Link between shoulder and elbow of a six-axis arm; 20 a year. Datum: shoulder axis J2 along y, z towards elbow axis J3 at 435 mm.

- J2 reducer: body 140, flange 175, eight M6 on 158; seat y = 75. Shoulder cheeks stand at y = ±77.
- J2 servo: 80 mm square, on J2's axis behind the reducer; sticks out on −y, to y = −104.
- J3 reducer: body 90, flange 115, eight M4 on 102; seat y = 45.5, fitted from −y.
- Elbow: radius 76, between y = ±66, hollow 122 mm round J3's seat; enters from −y.
- J3 servo: 60 mm square, 165 mm below J3, leaning 10° back; its 96 mm plate seats at y = 73, belt at y = 86.
- Belt cover: seat y = 90.
- Separate cable cheek: y = −67, three M5 on 80 round the servo.
- Stop bolt: M8, y = −75, 83 mm from J2, 72° above +x.
- Back plate: seat x = −86, six M4.
- Setting pins, 5 mm, on the +y side: into the shoulder, 97 mm from J2, 108° above +x; into the elbow, 67 mm from J3, 40° above +x.

A cable loom passes inside. J1 jerks the arm sideways with up to 568 N m.

The link has to be hollow for the loom and both drives, and stiff against sideways jerks. Sand-cast A356 gives a closed box at twenty a year with only a pattern and its core boxes to pay for. The box is 150 mm wide with side walls of about 8 mm.

Because the elbow enters from −y, only the left cheek is cast on, and it carries J3 alone. Its floor is 11 mm thick and its rims rise to y = 90, where they also seat the belt cover. Between servo and elbow the rims thicken inward and leave a 72 mm lane for the belt. With rims 23 mm deep the estimated stress there is about 40 MPa at J1's peak; the milled ring described below raises it to 44 MPa, still to be tested.

The mould parts on the cheek's inner face, with 1.1° draft. Both reducer seats carry 3 mm of stock, and their bores are milled to fit. An opening in the back gives hands access to the loom.

Raw sand castings vary by about 1 mm, and a raw inner face at y = 67 would clear the elbow by only that. So the cheek is milled to y = 68 in a ring round J3's seat, from 120 to 166 mm across, which leaves 2 mm. A ring of 160 mm would clear the elbow too, but leave a sliver on the small pad at x = −80.5. The −y side is flat at y = −75, 2 mm from the shoulder's cheek; pads 1.2 mm high would leave 0.8 mm. The ring thins the floor to 10 mm and the rims from 23 to 22 mm, so the stress there rises to about 40 × (23/22)² = 44 MPa; the cheek must be tested as milled.

The elbow's other face runs 1 mm from the separate cable cheek. That cheek's designer is asked to mill it to y = −68 within 80 mm of J3; its seat on this part stays at y = −67.

The part in build123d (millimetres):

```python
"""Upper arm."""

import math
from collections import namedtuple
from build123d import *

J2_Z = 400  # shoulder axis over the foot
UPPER_ARM = 435  # J2 to J3
ELBOW_OFFSET = 50  # J3 to the J4 axis
FOREARM = 470  # J3 to J5
RANGES = [(-240, 240), (-110, 130), (0, 162), (-200, 200), (-120, 120), (-360, 360)]
DRAFT = math.tan(math.radians(1.1))  # of the sand castings
STOCK = 3  # left on cast faces that are machined
LEAD_IN = 0.5
PITCH = {2.5: 0.45, 3: 0.5, 4: 0.7, 5: 0.8, 6: 1, 8: 1.25, 10: 1.5, 12: 1.75, 16: 2}
CLEARANCE = {2.5: 2.9, 3: 3.4, 4: 4.5, 5: 5.5, 6: 6.6, 8: 9, 10: 11}
COUNTERBORE = {2.5: 5.5, 3: 6.5, 4: 8, 5: 10, 6: 11, 8: 15, 10: 18}
WAYS = {"+X": (1, 0, 0), "-X": (-1, 0, 0), "+Y": (0, 1, 0), "-Y": (0, -1, 0), "+Z": (0, 0, 1), "-Z": (0, 0, -1)}
Holes = namedtuple("Holes", "way level spots d depth kind screw sink frame", defaults=(0, 0, Location()))
Cut = namedtuple("Cut", "way floor top corners fit", defaults=(False,))


def sin(angle):
    return math.sin(math.radians(angle))


def cos(angle):
    return math.cos(math.radians(angle))


def point(axis, level, spot):
    u, v = spot
    return {"X": (level, u, v), "Y": (u, level, v), "Z": (u, v, level)}[axis[-1]]


def across(axis, level):
    return {"X": Plane.YZ.offset(level), "Y": Plane.XZ.offset(-level), "Z": Plane.XY.offset(level)}[axis[-1]]


def sense(way):
    return 1 if way[0] == "+" else -1


def polar(r, angle, centre=(0, 0)):
    return centre[0] + r * cos(angle), centre[1] + r * sin(angle)


def ring(d, count, start=0, centre=(0, 0)):
    return [polar(d / 2, start + 360 * k / count, centre) for k in range(count)]


def grid(us, vs):
    return [(u, v) for u in us for v in vs]


def both(size, middle=0):
    return middle - size, middle + size


def disc(d, centre=(0, 0)):
    return [(*centre, d / 2)]


def rect(u0, u1, v0, v1, r=0):
    return [(u0 + r, v0 + r, r), (u1 - r, v0 + r, r), (u1 - r, v1 - r, r), (u0 + r, v1 - r, r)]


def turned(corners, angle, to=(0, 0)):
    return [(to[0] + u * cos(angle) - v * sin(angle), to[1] + u * sin(angle) + v * cos(angle), *r) for u, v, *r in corners]


def grown(corners, by):
    return [(u, v, r + by) for u, v, r in corners]


def tangents(corners):
    """The straight runs of an outline that goes anticlockwise round circles (u, v, r); r < 0 is a hollow corner."""
    runs = []
    for (u0, v0, r0), (u1, v1, r1) in zip(corners, corners[1:] + corners[:1]):
        out = math.degrees(math.atan2(v1 - v0, u1 - u0) - math.acos((r0 - r1) / math.hypot(u1 - u0, v1 - v0)))
        runs.append((polar(r0, out, (u0, v0)), polar(r1, out, (u1, v1)), out))
    return runs


def outline(axis, level, corners):
    """The face inside that outline, across an axis."""
    if len(corners) == 1:
        return across(axis, level) * Pos(*corners[0][:2]) * Face(Wire.make_circle(corners[0][2]))
    runs, edges = tangents(corners), []
    for (start, end, out), (after, _, next_out), (u, v, r) in zip(runs, runs[1:] + runs[:1], corners[1:] + corners[:1]):
        edges.append(Edge.make_line(start, end))
        if r:
            sweep = (next_out - out) % 360 if r > 0 else -((out - next_out) % 360)
            edges.append(Edge.make_three_point_arc(end, polar(r, out + sweep / 2, (u, v)), after))
    return across(axis, level) * Face(Wire(edges))


def prism(axis, start, end, corners, mode=Mode.ADD):
    """Extrudes an outline along an axis."""
    return extrude(outline(axis, start, corners), amount=abs(end - start), dir=point(axis, end - start, (0, 0)), mode=mode)


def drafted(axis, start, end, corners, edge=0, draft=DRAFT):
    """A solid that narrows from start to end by the draft, its far edge rounded."""
    solid = Solid.make_loft([outline(axis, start, corners).outer_wire(), outline(axis, end, grown(corners, -draft * abs(end - start))).outer_wire()], ruled=True)
    return solid.fillet(edge, face_at(solid, axis, end).edges()) if edge else solid


def face_at(shape, axis, level):
    k = "XYZ".index(axis[-1])
    faces = shape.faces().filter_by(GeomType.PLANE).filter_by(lambda f: abs(tuple(f.normal_at())[k]) > 0.99999 and abs(tuple(f.center())[k] - level) < 1e-3)
    return faces.sort_by(SortBy.AREA)[-1]


def lathe(profile, at=Plane.XY, mode=Mode.ADD):
    """Revolves a profile of (diameter, z) about the z of a plane."""
    face = Face(Wire.make_polygon([at.from_local_coords((d / 2, 0, z)) for d, z in profile]))
    return revolve(face, Axis(at.origin, at.z_dir), mode=mode)


def tapped(way, level, spots, screw, depth, through=False, frame=Location()):
    return Holes(way, level, spots, screw, depth, "tapped through" if through else "tapped", screw, 0, frame)


def clear(way, level, spots, screw, depth, sink=0, frame=Location()):
    """Clearance holes right through, counterbored by sink."""
    return Holes(way, level, spots, CLEARANCE[screw], depth, "through", screw, sink, frame)


def plain(way, level, spots, d, depth, kind="through"):
    return Holes(way, level, spots, d, depth, kind)


def mouths(holes, below=0):
    """A place at the mouth of each hole, with z pointing out of it."""
    level = holes.level - sense(holes.way) * below
    return [holes.frame * Plane(point(holes.way, level, spot), z_dir=WAYS[holes.way]).location for spot in holes.spots]


def tap_drill(screw):
    return round(screw - PITCH[screw] + 0.01, 1 if screw > 3 else 2) if screw > 3 else screw - PITCH[screw]


def drilled_depth(holes):
    return holes.depth + 3 * PITCH[holes.screw] if holes.kind == "tapped" else holes.depth


def drill(rows, pilots=True):
    """Makes rows of holes. A blind thread has its tap drill 3 pitches deeper."""
    for holes in rows:
        with Locations(*mouths(holes)):
            if holes.sink:
                CounterBoreHole(holes.d / 2, COUNTERBORE[holes.screw] / 2, holes.sink, holes.depth)
            else:
                Hole(holes.d / 2, holes.depth)
            if holes.kind == "tapped" and pilots:
                Hole(tap_drill(holes.screw) / 2, drilled_depth(holes))
        if holes.kind == "blind":  # the drill's point
            with Locations(*mouths(holes, holes.depth)):
                Cone(0, holes.d / 2, 0.3 * holes.d, align=(Align.CENTER, Align.CENTER, Align.MAX), mode=Mode.SUBTRACT)


def mill(cuts):
    """Mills faces, pockets and bores, each from its top down to its floor. A fit has a lead-in."""
    for cut in cuts:
        prism(cut.way, cut.floor, cut.top, cut.corners, Mode.SUBTRACT)
        if cut.fit:
            (u, v, r), = cut.corners
            mouth = Plane(point(cut.way, cut.top, (u, v)), z_dir=WAYS[cut.way])
            lathe([(0, 0), (2 * (r + LEAD_IN), 0), (2 * r, -LEAD_IN), (0, -LEAD_IN)], mouth, Mode.SUBTRACT)


Reducer = namedtuple("Reducer", "name ratio od flange pcd count screw body depth out_z bore shaft out_d out_pcd out_count out_screw in_d in_z in_pcd in_count in_screw grams")
UNIT_40 = Reducer("high-torque size 40, 80 to 1, 268 N m", 80, 175, 14, 158, 8, 6, 140, 40, 30, 46, 55, 118, 88, 12, 6, 64, 48, 55, 4, 4, (5236, 1540, 660))
UNIT_25 = Reducer("high-torque size 25, 80 to 1, 82 N m", 80, 115, 9, 102, 8, 4, 90, 27.5, 21, 29, 35, 76, 57, 12, 4, 42, 33.5, 35.5, 3, 3, (1428, 420, 200))
Stage = namedtuple("Stage", "pitch width driven driver teeth face")
J1_STAGE, J3_STAGE = Stage(5, 15, 48, 32, 72, 18), Stage(5, 9, 40, 32, 102, 13)
J4_STAGE, J5_STAGE = Stage(3, 6, 40, 25, 67, 9), Stage(3, 6, 36, 36, 130, 8.5)


def flange_spots(unit, centre=(0, 0)):
    return ring(unit.pcd, unit.count, 180 / unit.count, centre)


def pitch_radius(stage, teeth):
    return teeth * stage.pitch / (2 * math.pi)


def centres(stage):
    """The distance between the pulleys at which the belt is taut."""
    r1, r2, distance = pitch_radius(stage, stage.driven), pitch_radius(stage, stage.driver), stage.teeth * stage.pitch / 2
    for _ in range(12):
        lean = math.asin((r1 - r2) / distance)
        distance = (stage.teeth * stage.pitch - r1 * (math.pi + 2 * lean) - r2 * (math.pi - 2 * lean)) / (2 * math.cos(lean))
    return distance


BELTED = {"J1": (J1_STAGE, "Reducer 40", "Servo 750 W", 9, 21), "J3": (J3_STAGE, "Reducer 25", "Servo 400 W", 7, 13),
          "J4": (J4_STAGE, "Reducer 20", "Servo 100 W", 4.5, 15), "J5": (J5_STAGE, "Reducer 17", "Short servo 100 W", 5, 8)}
DRUM_D = 226
DRUM_TOP = 231
ORIGIN_D, MARK_D, ORIGINS = 5, 3, {}
ORIGINS["Base"] = [plain("+Y", DRUM_D / 2 - 4, [(0, DRUM_TOP - 11)], MARK_D, 3, "blind"), plain("-Y", 4 - DRUM_D / 2, [(0, DRUM_TOP - 11)], MARK_D, 3, "blind")]
TURNTABLE_D = 218
TURNTABLE_Z = DRUM_TOP + 1
CHEEK_IN = 77
CHEEK_OUT = 116
J2_SEAT = 75  # on the upper arm's side
J2_ORIGIN = polar(97, 108)
ORIGINS["Shoulder"] = [plain("+Y", CHEEK_OUT, turned([J2_ORIGIN], 0, (0, J2_Z)), ORIGIN_D, CHEEK_OUT - CHEEK_IN, "reamed through"), plain("-X", -TURNTABLE_D / 2, [(0, TURNTABLE_Z + 6)], MARK_D, 3, "blind")]
Stop = namedtuple("Stop", "r angle sweep")
J2_STOP = Stop(83, 72, (RANGES[1][0] - 2, RANGES[1][1] + 0.8))
TRAY_RIM = 7
BOSS_D = 13


def tray_room(corners, rim, floor, spots):
    """The hollow of a cheek, from its rim down to its floor, round the bosses of its cover's screws."""
    with BuildPart() as room:
        add(drafted("Y", rim, floor, grown(corners, -TRAY_RIM), 3, 2 * DRAFT))
        for spot in spots:
            add(drafted("Y", floor, rim, disc(BOSS_D + 1, spot)), mode=Mode.SUBTRACT)
    return room.part


ARM_W = 75
ARM_WALL = 8
FORK_IN = 67
FORK_OUT = 90
ARM_SIDE = [(0, 0, 90.5), (83, 103, -39), (-31, 266, 59.5)]
J3_LEAN = 10
J3_SERVO_AT = polar(centres(J3_STAGE), -90 - J3_LEAN, (0, UPPER_ARM))
FORK = [(*J3_SERVO_AT, 63), (0, UPPER_ARM, 78)]
FORK_SCREWS = [polar(71, a, (0, UPPER_ARM)) for a in (-8, 88, 178)] + [(-82, 323), (40, 305), polar(56.5, -105, J3_SERVO_AT)]
FORK_FLOOR, J3_SERVO_Y = 78, 73
J3_SEAT = J3_SERVO_Y + BELTED["J3"][4] - BELTED["J3"][3] - UNIT_25.in_z
J3_PLATE_D = 96
J3_PLATE_SCREWS = grid(both(14), both(38.5))  # x toward the servo's plug
J3_TURN = -90 - J3_LEAN
BELT_LANE_W, BELT_LANE_R, BELT_LANE_AT = 72, 60, polar(72, 90 - J3_LEAN, J3_SERVO_AT)
BELT_LANE_SIDES = [(*spot, TRAY_RIM - BELT_LANE_R) for spot in ring(BELT_LANE_W + 2 * BELT_LANE_R, 2, -J3_LEAN, BELT_LANE_AT)]
FORK_TRAY = [(*J3_SERVO_AT, J3_PLATE_D / 2 + 3 + TRAY_RIM), BELT_LANE_SIDES[0], FORK[1], BELT_LANE_SIDES[1]]
BACK_SEAT = -86
BACK_PLATE = rect(*both(62), 33, 246, 5)
BACK_SCREWS = grid(both(56), (40, 139.5, 239))
FORK_CHEEK_SCREWS = ring(80, 3, -90, J3_SERVO_AT)
ELBOW_RING = [(120, 0), (166, 0), (166, STOCK + 1), (120, STOCK + 1)]  # milled on the cheek's inner face, where the raw elbow runs past it
MARK_X = -80.5
MARK_SCREWS = grid((5.5,), both(4.5))
MARK = Pos(MARK_X, FORK_IN, UPPER_ARM + 3) * Rot(0, 0, -math.degrees(DRAFT))
UPPER_ARM_CUTS = [Cut("+Y", FORK_OUT, FORK_OUT + STOCK + 1, rect(-105, 95, 198, 525)),
                  Cut("+Y", J2_SEAT, J2_SEAT + STOCK + 1, disc(UNIT_40.od + 11)),
                  Cut("+Y", 52, J2_SEAT, disc(UNIT_40.body), True),
                  Cut("+Y", J3_SERVO_Y, FORK_FLOOR + 1, disc(J3_PLATE_D + 2, J3_SERVO_AT)),
                  Cut("+Y", 56, J3_SERVO_Y, turned(rect(-32, 38, -32, 32, 6), J3_TURN, J3_SERVO_AT)),
                  Cut("-Y", J3_SEAT, J3_SEAT - STOCK - 1, disc(UNIT_25.od + 9, (0, UPPER_ARM))),
                  Cut("-Y", FORK_FLOOR + 1, J3_SEAT, disc(UNIT_25.body, (0, UPPER_ARM)), True),
                  Cut("-Y", -FORK_IN, -ARM_W - 1, disc(128, J3_SERVO_AT))]
FIXTURE_SPOTS = [(-60, 80), (22, 97), *ring(BELT_LANE_W - 24, 2, -J3_LEAN, BELT_LANE_AT)]  # for the screws of the milling fixture
FIXTURE_HOLES = [clear("+Y", FORK_FLOOR, FIXTURE_SPOTS, 6, FORK_FLOOR - FORK_IN), clear("-Y", -ARM_W, FIXTURE_SPOTS[:2], 6, ARM_WALL)]
UPPER_ARM_HOLES = [tapped("+Y", J2_SEAT, flange_spots(UNIT_40), 6, 13), tapped("+Y", FORK_OUT, FORK_SCREWS, 4, 9),
                   tapped("+Y", J3_SERVO_Y, turned(J3_PLATE_SCREWS, J3_TURN, J3_SERVO_AT), 5, 9), tapped("-Y", J3_SEAT, flange_spots(UNIT_25, (0, UPPER_ARM)), 4, 9),
                   tapped("-Y", -FORK_IN, FORK_CHEEK_SCREWS, 5, 10, True), tapped("-X", BACK_SEAT, BACK_SCREWS, 4, 9), tapped("-X", 0, MARK_SCREWS, 3, 6, frame=MARK)]
J2_BOLT, J3_ORIGIN = tapped("-Y", -ARM_W, [polar(J2_STOP.r, J2_STOP.angle)], 8, 14, True), polar(67, 40)
ORIGINS["Upper arm"] = [plain("+Y", ARM_W, [J2_ORIGIN], ORIGIN_D, ARM_WALL, "reamed through"), plain("+Y", FORK_FLOOR, turned([J3_ORIGIN], 0, (0, UPPER_ARM)), ORIGIN_D, FORK_FLOOR - FORK_IN, "reamed through")]


def upper_arm_body():
    """Parted on the inner face of the fork's cheek."""
    rim = FORK_OUT + STOCK
    with BuildPart() as body:
        add(drafted("Y", FORK_IN, -ARM_W, ARM_SIDE, 5))
        add(drafted("Y", FORK_IN, ARM_W, ARM_SIDE, 5))
        add(drafted("Y", FORK_IN, J2_SEAT + STOCK, disc(UNIT_40.od + 2)))
        add(drafted("Y", FORK_IN, rim, grown(FORK, 0.3)))
        add(drafted("Y", FORK_IN, rim, rect(MARK_X, -70, *both(13, UPPER_ARM + 3), 3)))
        add(tray_room(FORK_TRAY, rim, FORK_FLOOR, FORK_SCREWS), mode=Mode.SUBTRACT)
        add(drafted("Y", FORK_IN, J3_SEAT - STOCK, disc(UNIT_25.od + 2, (0, UPPER_ARM))))
        for face in (J3_SEAT - STOCK, FORK_FLOOR):
            add(drafted("Y", face, FORK_IN, disc(UNIT_25.body - 2 * STOCK - 2 + 2 * DRAFT * abs(face - FORK_IN), (0, UPPER_ARM))), mode=Mode.SUBTRACT)
        add(drafted("Y", -ARM_W, -FORK_IN - STOCK, disc(122, J3_SERVO_AT), draft=0.1), mode=Mode.SUBTRACT)
    return body.part


def upper_arm_room():
    inside = [(0, 0, 80), (83, 103, -49), (-29, 266, 51)]
    with BuildPart() as room:
        prism("Y", ARM_WALL - ARM_W, ARM_W - ARM_WALL, inside)
        prism("Y", 54, ARM_W, disc(178), Mode.SUBTRACT)  # ring for the reducer's screws
        prism("Y", 57, ARM_W, disc(140, J3_SERVO_AT), Mode.SUBTRACT)
        prism("Y", -57, -ARM_W, disc(140, J3_SERVO_AT), Mode.SUBTRACT)
        for y, z in BACK_SCREWS:  # bosses
            prism("X", -92, -70, rect(*both(14, math.copysign(63, y)), *both(7, z), 6), Mode.SUBTRACT)
        prism("Y", 50, J2_SEAT + STOCK, disc(UNIT_40.body - 2 * STOCK))
        prism("Y", -ARM_W, -60, disc(146))
        prism("Y", -ARM_W, -50, disc(58, J3_SERVO_AT))
        prism("Y", -ARM_W, J2_BOLT.depth - ARM_W, disc(19, J2_BOLT.spots[0]), Mode.SUBTRACT)
        prism("X", -92, -70, rect(*both(47), 50, 230, 10))
        prism("X", -92, BACK_SEAT, grown(BACK_PLATE, 1))
    return room.part


ELBOW_W = 66
NOSE = 54
NOSE_END = 110
ORIGINS["Elbow"] = [plain("+Y", ELBOW_W, [J3_ORIGIN], ORIGIN_D, 6, "reamed"), plain("+Z", ELBOW_OFFSET + NOSE + 1, [(NOSE_END - 6, 0)], MARK_D, 3, "blind")]
FOREARM_ROOT = NOSE_END + 1
FOREARM_SIDE = 52
WRIST_IN = 44
WRIST_R = 46
ORIGINS["Forearm"] = [plain("+Z", 53, [(FOREARM_ROOT + 6, 0)], MARK_D, 3, "blind"), plain("+Z", WRIST_R, [(FOREARM, (WRIST_IN + FOREARM_SIDE) / 2)], MARK_D, 2, "blind")]
WRIST_W = WRIST_IN - 1
WRIST_BOX_END = 58
WRIST_BOX_W = 42
ORIGINS["Wrist"] = [plain("+Z", WRIST_R, [(0, WRIST_W - 12)], MARK_D, 2, "blind"), plain("+Y", WRIST_BOX_W, [(WRIST_BOX_END - 10, 0)], MARK_D, 2, "blind")]

with BuildPart() as arm:
    add(upper_arm_body())
    add(upper_arm_room(), mode=Mode.SUBTRACT)
    mill(UPPER_ARM_CUTS)
    lathe(ELBOW_RING, Plane(point("-Y", FORK_IN + 1, (0, UPPER_ARM)), z_dir=WAYS["-Y"]), Mode.SUBTRACT)
    drill([*FIXTURE_HOLES, *UPPER_ARM_HOLES, J2_BOLT, *ORIGINS["Upper arm"]])

result = arm.part
```
